Inside a robot's arm link, an idler presses on the back of a toothed belt. Design the stud that carries the idler and sets the belt's tension.

The idler is three ball bearings, 15 x 32 x 9 mm, stacked without gaps. Measured from the link's pocket floor, they must lie between 10.5 and 37.5 mm. The floor is 8 mm thick, with a single M6 thread beside the belt. Only the inner rings may touch the stud's shoulder.

The idler's axis must move at least 2 mm toward the belt or away from it, and then stay put. An engineer reaches it only from above, through the open link. At its strength limit of 450 N, the belt turns through 36° at the idler, and so pushes sideways with about 280 N. Clean indoor air, no lubricant to spare. We build 200 arms a year, with one of these in each.

With one thread and access only from above, the simplest adjuster is a stud that turns about an off-centre screw. The screw's hole lies 2.5 mm from the stud's axis, so half a turn moves the idler by 5 mm in all. A 2.5 mm hole in the top takes a pin for turning it while the screw is tightened.

It is turned from stainless 303. The 15.01 mm seat grips the three bearings. It starts at 10.5 mm and ends level with the stack, at 37.5. A 19 mm shoulder touches only the inner rings.

The foot is 24 mm wide, because the push acts high up: 280 N x 24 mm = 6.7 N·m. From the screw to the foot's nearest edge is 9.5 mm, so 710 N in the M6 screw keeps the stud from tipping. Beside the 6.2 mm hole, the seat's wall is still 1.9 mm.

CAD program (FreeCAD, mm):

```python
"""First eccentric."""

import FreeCAD as App
import Part
from FreeCAD import Vector

SEAT_GRIP = 0.01  # on a pressed bearing seat
HTD5 = dict(pitch=5, land=0.57, back=1.1, groove=3, tip=0.55)
LINK_1 = dict(length=180, r0=64, r1=64, z=612, h=63, floor=8, lid=108, pocket=92, under=80, inset=9, screws=(24, 97), collar=121, ledge=48, way=46)
WIDE_IDLER = dict(bearing=(15, 32, 9), shoulder=19, foot=24, m=6)
THROW = 2.5  # takes up 1 of belt or more, either way
BELT_1 = dict(z=32, form=HTD5, width=25, teeth=(64, 32), roller=WIDE_IDLER, idler=(66, 37.6), rings=3, pad=0, screw=45, stock=610)  # bears 450 N; carries 200 N at 3.2 m/s2, and 432 N at the drive's 22 N m


def drilled(shape, spot, d, depth):
    return shape.cut(Part.makeCylinder(d / 2, depth, spot, Vector(0, 0, -1)))


def contour(profile):
    """The corners (radius, z) of a turned profile, given as (diameter, z) or (diameter, z, chamfer)."""
    corners, points = [Vector(p[0] / 2, 0, p[1]) for p in profile], []
    for k, (p, corner) in enumerate(zip(profile, corners)):
        sides = (corners[k - 1], corners[(k + 1) % len(corners)])
        points += [corner + (s - corner).normalize() * p[2] for s in sides] if len(p) > 2 else [corner]
    return [(p.x, p.z) for p in points]


def turned(profile):
    """The half section of a turned piece about z."""
    points = [Vector(r, 0, z) for r, z in contour(profile)]
    return Part.Face(Part.makePolygon(points + points[:1]))


def idler_rings(belt):
    """The heights of an idler's bearings in its link."""
    return [belt["z"] + (k - belt["rings"] / 2) * belt["roller"]["bearing"][2] for k in range(belt["rings"])]


def eccentric_height(link, belt):
    return belt["screw"] - link["floor"] - belt["pad"] + 0.5


def eccentric_profile(link, belt):
    roller, d = belt["roller"], belt["roller"]["bearing"][0] + SEAT_GRIP
    foot, shoulder = roller["foot"], roller["shoulder"]
    seat, top = idler_rings(belt)[0] - link["floor"] - belt["pad"], eccentric_height(link, belt)
    step = [(foot, seat - 1.5, 0.3), (shoulder, seat - 1.5)] if foot > shoulder else []
    return [(0, 0), (foot, 0, 0.3), *step, (shoulder, seat), (d, seat), (d, top, 0.3), (0, top)]


link = LINK_1
belt = BELT_1

top = eccentric_height(link, belt)
stud = turned(eccentric_profile(link, belt)).revolve(Vector(0, 0, 0), Vector(0, 0, 1), 360)
stud = drilled(stud, Vector(THROW, 0, top), belt["roller"]["m"] + 0.2, top)
stud = drilled(stud, Vector(2.7 - belt["roller"]["bearing"][0] / 2, 0, top), 2.5, 5)

result = stud
Part.show(result)
```
